This part joins four linear guide blocks inside a hollow beam to a carriage plate outside it. We need 300 a year.

Datum: centre of the blocks' top plane; x along travel, y up, z forward.

- Blocks: centred at (±35, ±25), each with four M3 threads on 20 × 20 mm.
- Beam front at z = 12, closed by a cover from y = −39 to 39. Two slots remain, from |y| = 39 to 44. The cover's back is at z = 12, its crown at z = 19.
- Carriage plate: back face at z = 24, M4 screws at (±17.25, ±46.5), 4 mm dowels at (−40, −46.5) and (40, 46.5).
- Belt clamp under z = 0: M3 screws at (±9, 2.7).
- Home flag on the front: M3 at (−40, 6.25) and (−30, 6.25).
- Stop buffers, 8 mm across, meet the end faces at x = ±50, y = −19, z = 4.5.

About 12 kg hangs on the plate and tilts it forward with 10 N m.

The load has to leave the beam through two 5 mm slots, so the section is a flat plate with a thin web at each edge. The webs are 3 mm thick and leave 1 mm on each side. In front of the beam they spread into ears 11 mm thick, which start 1 mm clear of its face and take the M4 threads and pressed dowels.

The webs carry little. The 10 N m over their 83 mm spacing gives 120 N. The screws sit 5 mm outside the webs' middle, so this bends 3 × 100 mm with about 4 MPa.

The section is constant along the travel, so it is extruded in 6063-T6 and sawn to 100 mm, so that its ends meet the buffers at x = ±50. Both mounting faces are then milled, because blocks and carriage plate need flatter seats than a die gives. The 9 mm plate sinks its M3 heads 4 mm deep, so they stay behind the cover. The part is anodised.

The model, in FreeCAD:

```python
"""X slider."""

import math
import FreeCAD as App
import Part
from FreeCAD import Vector

CLEAR = {3: 3.4, 4: 4.5, 5: 5.5, 6: 6.6, 8: 9.0}
RECESS = {3: 6.0, 4: 8.0, 5: 10.0, 6: 11.0, 8: 14.0}
DOWEL_PRESS = 3.98
SLIDE_Z, SLIDE_T = 38, 9
BELT_PITCH = 3
BELT_CORD = 0.38
XY_TEETH = 20
CLAMP_SCREWS = ((-9, -6.5), (9, -6.5))
FLAG_Y = 6.25
FLAG_SCREWS = (10, 20)
MGN12 = (12, 8, 25, 27, 45.4, 13, 20)
MODULE_D = 50
COVER_W = 78
X_RAILS = (-25, 25)
X_BLOCKS = (-35, 35)
SLIDER_L, SLIDER_W, SLIDER_TOP, EAR, EAR_PLAY = 100, 106, 62, 3, 1
EAR_Y, EAR_PITCH = 46.5, 34.5
X_EAR_DOWELS = ((-40, -EAR_Y), (40, EAR_Y))


def pair(pitch):
    return (-pitch / 2, pitch / 2)


def holes(points, d, depth):
    """Holes down from points on a face that looks up."""
    return [Part.makeCylinder(d / 2, depth, Vector(x, y, z - depth)) for x, y, z in points]


def counterbored(points, m, thickness, depth):
    return holes(points, CLEAR[m], thickness) + holes(points, RECESS[m], depth)


def tip_radius(teeth):
    return teeth * BELT_PITCH / math.tau - BELT_CORD


def block_screws(guide, blocks, rails):
    return [(x + dx, y + dy) for x in blocks for y in rails for dx in pair(guide[6]) for dy in pair(guide[6])]


def slide_holes(guide, blocks, rails, length, clamp_y):
    """What every slide has: holes for its blocks, its belt clamp and its home flag."""
    tools = counterbored([(x, y, SLIDE_T) for x, y in block_screws(guide, blocks, rails)], 3, SLIDE_T, 4)
    tools += counterbored([(x, clamp_y + y, SLIDE_T) for x, y in CLAMP_SCREWS], 3, SLIDE_T, 4)
    tools += holes([(x - length / 2, FLAG_Y, SLIDE_T) for x in FLAG_SCREWS], 3, SLIDE_T)
    return tools


def slider_section(x):
    """The ears pass through the slots beside the cover and spread out in front of the beam."""
    inner, top = COVER_W / 2 + EAR_PLAY, SLIDER_TOP - SLIDE_Z
    ear_z = MODULE_D + 1 - SLIDE_Z
    half = [
        (inner + EAR, 0),
        (inner + EAR, ear_z),
        (SLIDER_W / 2, ear_z),
        (SLIDER_W / 2, top),
        (inner, top),
        (inner, SLIDE_T),
    ]
    outline = half + [(-y, z) for y, z in reversed(half)]
    points = [Vector(x, y, z) for y, z in outline]
    return Part.Face(Part.makePolygon(points + points[:1]))


X_EARS = [(x, y) for x in pair(EAR_PITCH) for y in pair(2 * EAR_Y)]
EAR_T = SLIDER_TOP - MODULE_D - 1


def make_x_slider():
    slider = slider_section(-SLIDER_L / 2).extrude(Vector(SLIDER_L, 0, 0))
    tools = slide_holes(MGN12, X_BLOCKS, X_RAILS, SLIDER_L, tip_radius(XY_TEETH))
    tools += holes([(x, y, SLIDER_TOP - SLIDE_Z) for x, y in X_EARS], 4, EAR_T)
    tools += holes([(x, y, SLIDER_TOP - SLIDE_Z) for x, y in X_EAR_DOWELS], DOWEL_PRESS, EAR_T)
    return slider.cut(tools).removeSplitter()


result = make_x_slider()
Part.show(result)
```
